Please design the left wall of a square spice box, 200 mm outside, for a kitchen where it gets steam and a damp cloth.

Measure heights from the bottom edge. The lid closes on the rim at 32 mm. A plywood floor panel, 189 mm square and 4 mm thick, sits centred in the box with its underside at 3 mm, and ties all four walls together. Loaded, it puts about 2.4 N on this wall. Loose cups stand on it and need at least 179.2 mm clear between opposite walls.

The front and back walls meet this one at the corners. All four share one corner joint, which you choose. The back wall's top outer edge has a 3.5 mm, 45° bevel that stops the opened lid. It must carry on to the outside of the box, through the end of your wall.

We need 3,000 a year.

The load is small, so moisture, looks and the floor joint decide this wall. It is rosewood with the grain along its length, planed to 10 × 32 mm and lacquered. Two 10 mm walls leave 180 mm for the cups.

The ends are mitred at 45°. That lets the floor groove run straight through in one router pass, with its ends hidden inside the corners. The groove starts 3 mm up and is 4.4 mm high, so the 4 mm panel slides in with glue. It is 5 mm deep, which leaves half the wall outside it. The panel's edge enters 4.5 mm and has 0.5 mm of room at the bottom.

At the rear end the top corner is cut off at 45°, 3.5 × 3.5 mm on the outer face. This continues the back wall's bevel to the side of the box, so the lid meets one unbroken stop.

The model, in OpenSCAD:

```openscad
// Base left.

$fn = 96;

SIZE = 200;
WALL = 10;
BASE_H = 32;
LIP = 3;  // wood below the groove
GROOVE_DEPTH = 5;
FLOOR_T = 4;
FLOOR_GROOVE = FLOOR_T + 0.4;
BEVEL = 3.5;
eps = 0.01;

// Along X, outer face on y = 0, rim on top.
module mitred_strip(length, thickness, height) {
    linear_extrude(height)
        polygon([
            [-length / 2, 0],
            [length / 2, 0],
            [length / 2 - thickness, thickness],
            [-length / 2 + thickness, thickness]
        ]);
}

module frame_side(height, groove) {
    difference() {
        mitred_strip(SIZE, WALL, height);
        translate([-SIZE / 2, WALL - GROOVE_DEPTH, LIP])
            cube([SIZE, 2 * GROOVE_DEPTH, groove]);
    }
}

height = BASE_H;
groove = FLOOR_GROOVE;
rear = -1;

module bevel() {
    translate([rear * SIZE / 2, -eps, height])
        rotate([-90, 0, 0])
            cylinder(r = BEVEL, h = WALL + 2 * eps, $fn = 4);
}

module flank() {
    difference() {
        frame_side(height, groove);
        bevel();
    }
}

flank();
```
